A spiral spring returns the pointer of a dial instrument, and this part joins the spring's inner end to the 1.2 mm steel spindle. The spring is a phosphor bronze strip 1.5 mm wide and 0.05 or 0.1 mm thick; its first free half turn has a radius of 1.9 mm, and it pulls with up to 0.33 N mm. Between the dial's back and the front bearing there is 2.4 mm of length along the spindle in the speedometer, and 9.4 mm in the tachometer. The joint must not slip or load the thin spindle during assembly. There are two in each motorcycle cluster, 40,000 a year.

The strip is too thin to pin or clamp well, so it is wrapped round the collet and soldered. That calls for a metal that takes solder: free-machining brass, turned on an automatic lathe and tumbled.

The outside diameter is 3 mm, which leaves room for the strip's lap and a thin film of solder inside the first free turn. The length is 1.8 mm, a little more than the strip's 1.5 mm, so the whole width is backed. It leaves 0.6 mm in all between the dial and the bearing in the speedometer, the tighter of the two.

A press fit could bend a 1.2 mm spindle. The bore is 1.25 mm instead and is fixed with retaining compound. The load on the bond is small: 0.33 N mm / 0.6 mm over 6.8 mm² is 0.08 MPa.

The part in OpenSCAD (millimetres):

```openscad
// Collet, drawn in its place on the spindle: z runs toward the rear, and the dial's back is at z = 19.5.

$fn = 96;

SPINDLE_D = 1.2;
HAIR_Z = 20;
COLLET_D = 3;

GLUE_BORE = SPINDLE_D + 0.05;
COLLET_Z = HAIR_Z - 0.2;
COLLET_H = 1.8;

translate([0, 0, COLLET_Z])
    linear_extrude(COLLET_H)
        difference() {
            circle(d = COLLET_D);
            circle(d = GLUE_BORE);
        }
```
